- The bar on a driverless truck that a charging station's shoe presses on.
- Current: 100 A at 29 V, for up to 2.5 hours.
- Shoe: 30 mm wide. The truck may dock 15 mm off to either side.
- It sits in the front of an insulating plate. Copper sleeves 12 mm in diameter reach its back at 50 mm either side of its middle, with M6 screws from behind. The lead is on one of them.
- Room in the plate: 170 mm long and 22 mm high.
- Nothing may catch the shoe, and no screw may touch it.
- Indoors, docked several times a day; 400 a year.

The shoe can land anywhere within 30 mm of the middle. The screw holes begin at 47 mm, so it always meets plain metal. The bar is 144 mm long, which leaves 19 mm beyond each hole, and 18 mm high.

I choose brass C260: it doesn't rust, wears well under a shoe, and takes a thread. It conducts less well than copper, but the section makes up for it. Over 100 mm of an 18 x 8 mm bar, 100 A loses about 0.4 W.

The thickness of 8 mm is there for the M6 threads. They are tapped right through, and the screws are chosen to end below the front face.

The corners have a 3.5 mm radius, and tumbling takes the edges off, so the shoe slides on without catching. The blank is laser-cut from plate.

The model, in build123d:

```python
"""Power contact."""

from build123d import *

Z = Vector(0, 0, 1)
SIDES = (1, -1)
CONTACT_H = 18
CONTACT_T = 8
CONTACT_R = 3.5
POWER_CONTACT = (144, 50)


def seat(point, way, across=None):
    """The place at point whose z runs along way."""
    return Plane(point, across, way).location if across else Plane(point, z_dir=way).location


def boss(d, points, way, length, mode=Mode.ADD):
    """Adds round bosses that stand on points."""
    with Locations(*[seat(p, way) for p in points]):
        Cylinder(d / 2, length, align=(Align.CENTER, Align.CENTER, Align.MIN), mode=mode)


def drill(d, points, way, depth):
    boss(d, points, way, depth, Mode.SUBTRACT)


def contact(length, screw):
    with BuildPart() as bar:
        with BuildSketch():
            RectangleRounded(length, CONTACT_H, CONTACT_R)
        extrude(amount=CONTACT_T)
        drill(6, [(s * screw, 0, 0) for s in SIDES], Z, CONTACT_T)
    return bar.part


result = contact(*POWER_CONTACT)
```
